The valve pin locks a gas spring by closing the oil's way through its piston.

Datum: the seat face in the piston, measured toward the rod.
- 0 to 1.2 mm: lip, 5.1 mm bore, its edge at the seat chamfered to 6.7 mm
- 1.2 to 3.2 mm: O-ring 5 x 1.5 in a 7.5 mm gland
- 3.2 to 11.2 mm: bush, 5.3 mm bore
- 11.2 to 13.2 mm: O-ring 4 x 1.5 in a 6.5 mm gland
- on to 19.2 mm: guide, 4.1 mm bore

Below the seat is a recess 11 mm wide and 4.5 mm deep. A 3 mm rod pushes the pin's end 2.8 mm toward the recess to open it.

Gas pressure, 26 to 46 bar, acts from the recess; the far end sees air. That pressure alone must shut the valve against about 26 N of seal friction. Oil trapped in the bush must lift it before 180 bar. Opening may take 130 N.

Two diameters settle this pin. A 5 mm land seals in the first O-ring and a 4 mm stem in the second, each squeezed 17%. At the lowest pressure the stem's section gives 2.6 x 12.6 = 33 N to shut it, only a little above the friction, so cold closing needs a test.

Because the land is wider, trapped oil lifts the pin at 25 / (25 - 16) = 2.8 times gas pressure. At 46 bar that is 128 bar, plus 26 N / 7.1 mm² = 37 bar for friction: 165 bar. Opening takes at most 4.6 x 19.6 = 90 N before friction, or 116 N with it, on a hot spring under full push; at 20 °C it stays near 100 N.

The land is 3.2 mm long, to span lip and gland. A 1.4 mm ramp of about 20 degrees leads to the stem and spares the O-ring. An 8 mm disc, 1.5 mm thick, stops on the seat. The pin reaches 18.5 mm, so its stem stays in the second seal at full lift; its tip tapers to 3.2 mm for fitting. It is finely turned in 303 stainless.

CAD program (OpenSCAD, mm):

```openscad
// Valve pin.

$fn = 96;

LAND_D = 5;
STEM_D = 4;
GLAND_L = 2;
LIP_T = 1.2;
DISC_D = 8;
DISC_T = 1.5;
VALVE_L = 18.5;
RAMP = 1.4;
STEM_TIP = 3.2;
TIP_L = 1;
LAND_L = LIP_T + GLAND_L;  // shut, the land spans the seat seal's gland

module pin() {
    rotate_extrude()
        polygon([
            [0, -DISC_T],
            [DISC_D / 2, -DISC_T],
            [DISC_D / 2, 0],
            [LAND_D / 2, 0],
            [LAND_D / 2, LAND_L],
            [STEM_D / 2, LAND_L + RAMP],
            [STEM_D / 2, VALVE_L - TIP_L],
            [STEM_TIP / 2, VALVE_L],
            [0, VALVE_L],
        ]);
}

pin();
```
